- Closes the aft end of an underwater pressure hull; 3,000 a year.
- Datum: hull axis at the tube's rear end; x to port, y aft, z up, in mm.
- Tube: 100 outside, 95 bore, widened to 96.4 over the last 3; a 2.1 wide notch at the top fixes the angle.
- Twelve M8 fittings with 15 mm sealing flanges and 6.5 mm of thread screw in from aft.
- A plate lies on top at z 10, with M4 screws at (±59, y 7). An anode, 9 across flats, hangs on each screw's end.
- Inside, an equipment tray is fixed by M3 screws at (±28, z 23), on faces at y -16.
- Aft, a beam's two feet (x ±17 to ±37, z 13 to 36) bolt against a face at y 32 with M5 screws at (±29.5, z 24), up to 2.0 kN each; the whole pull is 1,000 N aft, at z 56.5.
- Outside pressure 1.0 MPa (7.1 kN on the end), sea water.

Lugs, inner ribs and a thick end wall in one piece suit a gravity die casting in A356; only sealing and screw faces are then machined. It is painted, and each lug has a 12 mm spot-face where the anode touches metal.

The turned spigot is 94.92 mm across and 16 mm long. Two grooves, 91 mm at the floor, squeeze 2.5 mm O-rings by 20%. A 2 mm dowel fits the tube's notch.

The end wall is 6.5 mm, the length of the fittings' thread. As a freely supported disc it sees 1.24 x 1.0 x (38.2/6.5)² = 43 MPa; between 8 mm holes at 18 mm pitch that averages up to 77 MPa. A356 yields at about 80 MPa as cast, but at 150 MPa or more in temper T6, so the casting must be heat-treated to T6; the factor is then 1.9. The pitch leaves 3 mm between flanges.

Two ribs inside take the tray's screws. The M5 holes are threaded 13 mm deep, partly into those ribs, for the beam's pull. The body tapers aft for draft.

The model, in CadQuery:

```python
"""Rear cover.

The origin lies on the hull's axis, 232 mm ahead of the tube's rear end: the brief's y 0 is y = 232 here.
Only PLATE_Z and HULL_Z are counted from another level, 8 mm above the axis.
"""

import cadquery as cq

BEAM_SCREW = (29.5, 24)
HULL_Z, HULL_D, HULL_Y = -8, 100, (88, 232)
LAND_D = 95
SPIGOT_L = 16
SPIGOT_BORE = 85
SEAL_D = 91
SEAL_GROOVE = 3.15
SEAL_AT = (7, 12)
SPIGOT_PLAY = 0.08
DOWEL = (2, 5)
DOWEL_AT = 1.6
DOWEL_HOLE_L = 3.2
COVER_Y, COVER_END, COVER_END_D, COVER_NECK = 264, 6.5, 88, (46, 240)
EAR_X, EAR_SCREW_X, EAR_Y, EAR_T = 65, 59, (81, 239), 9
ANODE_SEAT = (12, 7.5)
PORT_PITCH, PORT_ROW_Z = 18, 4.5
PORTS = [(s * PORT_PITCH * x, PORT_ROW_Z + PORT_PITCH * z) for x, z in ((0.5, 0), (1.5, 0), (0.5, -1), (1.5, -1), (0.5, -2), (0.5, 1)) for s in (1, -1)]
TRAY_SCREW = (28, 23)
PLATE_Z = 2
PITCH = {2: 0.4, 2.5: 0.45, 3: 0.5, 4: 0.7, 5: 0.8, 6: 1, 8: 1.25}
SIDES = (1, -1)
EAR_TOP = PLATE_Z - HULL_Z


def turned(*points, plane="XY", origin=(0, 0, 0)):
    """A solid of revolution from (radius, height) corners, about the plane's own y."""
    return cq.Workplane(plane, origin=origin).polyline(points).close().revolve(360, (0, 0, 0), (0, 1, 0))


def tapped(start, way, d, thread, depth):
    """A blind tapped hole along y, with the drill's point."""
    core = (d - PITCH[d]) / 2
    outline = [(0, -0.01), (d / 2, -0.01), (d / 2, thread), (core, thread), (core, depth), (0, depth + 0.6 * core)]
    return turned(*[(r, way * h) for r, h in outline], origin=start)


def shrunk(points, by):
    """A counter-clockwise polygon with every side moved in."""
    out = []
    for before, here, after in zip(points[-1:] + points, points, points[1:] + points[:1]):
        a, b = (cq.Vector(p[1] - q[1], q[0] - p[0], 0).normalized() for p, q in ((before, here), (here, after)))
        move = (a + b) * (by / (1 + a.dot(b)))
        out.append((here[0] + move.x, here[1] + move.y))
    return out


def lofted(y, outline, y_end, outline_end):
    """A ruled solid between two (x, z) polygons, and its mirror image on the other side."""
    return (
        cq.Workplane("XZ", origin=(0, y, 0))
        .polyline(outline).close()
        .workplane(offset=y - y_end)
        .polyline(outline_end).close()
        .loft(ruled=True)
        .mirror("YZ", union=True)
    )


def dowel_hole(y):
    """For the dowel that clocks an end in the tube's notch."""
    r, floor = DOWEL[0] / 2, LAND_D / 2 - DOWEL_HOLE_L
    return turned((0, HULL_D / 2), (r, HULL_D / 2), (r, floor), (0, floor - 0.6 * r), plane="XZ", origin=(0, y, 0))


def spigot_cut(y):
    """What the lathe takes off a cast end: shoulder, spigot, grooves and end face."""
    r = (LAND_D - SPIGOT_PLAY) / 2
    grooves = [p for at in SEAL_AT for p in ((r, at - SEAL_GROOVE / 2), (SEAL_D / 2, at - SEAL_GROOVE / 2), (SEAL_D / 2, at + SEAL_GROOVE / 2), (r, at + SEAL_GROOVE / 2))]
    spigot = [(r, 0), *grooves, (r, SPIGOT_L - 0.8), (r - 0.8, SPIGOT_L)]
    outline = [(70, 0), *spigot, (0, SPIGOT_L), (0, SPIGOT_L + 5), (70, SPIGOT_L + 5)]
    return turned(*[(x, y - z) for x, z in outline])


def cast_spigot(y):
    r = LAND_D / 2 + 1
    return turned((0, y), (r + 0.5, y), (r, y - SPIGOT_L - 1), (0, y - SPIGOT_L - 1))


def ears(y):
    """Lugs that the frame plate is screwed to, as cast, with stock on top."""
    def section(d):
        low, high = EAR_TOP - EAR_T + d, EAR_TOP + 1.5 - d
        return [(40, low), (EAR_X - d, low), (EAR_X - d, high), (40, high)]

    return lofted(y - 1, section(0), y + 14, section(0.45))


def ear_cuts(y):
    """The milled seats and tapped holes of two lugs, and under each a spot-face for its anode."""
    screws = [(s * EAR_SCREW_X, y) for s in SIDES]
    seats = (
        cq.Workplane("XY", origin=(0, 0, EAR_TOP))
        .pushPoints([(s * (49.5 + 80) / 2, y) for s in SIDES])
        .rect(80 - 49.5, 24)
        .extrude(30)
    )
    spot_faces = cq.Workplane("XY", origin=(0, 0, EAR_TOP - ANODE_SEAT[1])).pushPoints(screws).circle(ANODE_SEAT[0] / 2).extrude(-3)
    holes = cq.Workplane("XY", origin=(0, 0, EAR_TOP + 1)).pushPoints(screws).circle(2).extrude(-(EAR_T + 2))
    return [seats, spot_faces, holes]


def cover_room():
    y, floor = HULL_Y[1] - SPIGOT_L, COVER_Y - COVER_END
    room = turned((0, y - 2), (SPIGOT_BORE / 2, y - 2), (SPIGOT_BORE / 2 - 1.3, floor - 3), (SPIGOT_BORE / 2 - 4.3, floor), (0, floor))
    x, z = TRAY_SCREW
    rib = [(x - 3.6, z - 2.2), (x - 1.5, z - 4.2), (x + 2, z - 4.4), (x + 12, z + 3), (x + 6, z + 10), (x - 4.2, z + 1.2)]
    return room.cut(lofted(y - 3, rib, floor + 1, shrunk(rib, -1.1)))


def cover_casting():
    y, r = HULL_Y[1], HULL_D / 2
    return (
        turned((0, y - 1), (r, y - 1), (r - 0.15, y + 3.5), COVER_NECK, (COVER_END_D / 2, COVER_Y - 1), (COVER_END_D / 2 - 2, COVER_Y + 1), (0, COVER_Y + 1))
        .union(cast_spigot(y))
        .union(ears(y))
        .cut(cover_room())
    )


PORT_THREAD_D = 8

end_face = cq.Workplane("XZ", origin=(0, COVER_Y, 0))

cover = cover_casting().cut(spigot_cut(HULL_Y[1])).cut(end_face.rect(120, 120).extrude(-5))
for tool in ear_cuts(EAR_Y[1]):
    cover = cover.cut(tool)
cover = cover.cut(dowel_hole(HULL_Y[1] - DOWEL_AT))

ports = cq.Workplane("XZ", origin=(0, COVER_Y, 0)).pushPoints(PORTS).circle(PORT_THREAD_D / 2).extrude(COVER_END)
cover = cover.cut(ports)

for s in SIDES:
    cover = cover.cut(tapped((s * TRAY_SCREW[0], HULL_Y[1] - SPIGOT_L, TRAY_SCREW[1]), 1, 3, 8, 10))
    cover = cover.cut(tapped((s * BEAM_SCREW[0], COVER_Y, BEAM_SCREW[1]), -1, 5, 13, 15.5))

result = cover
```
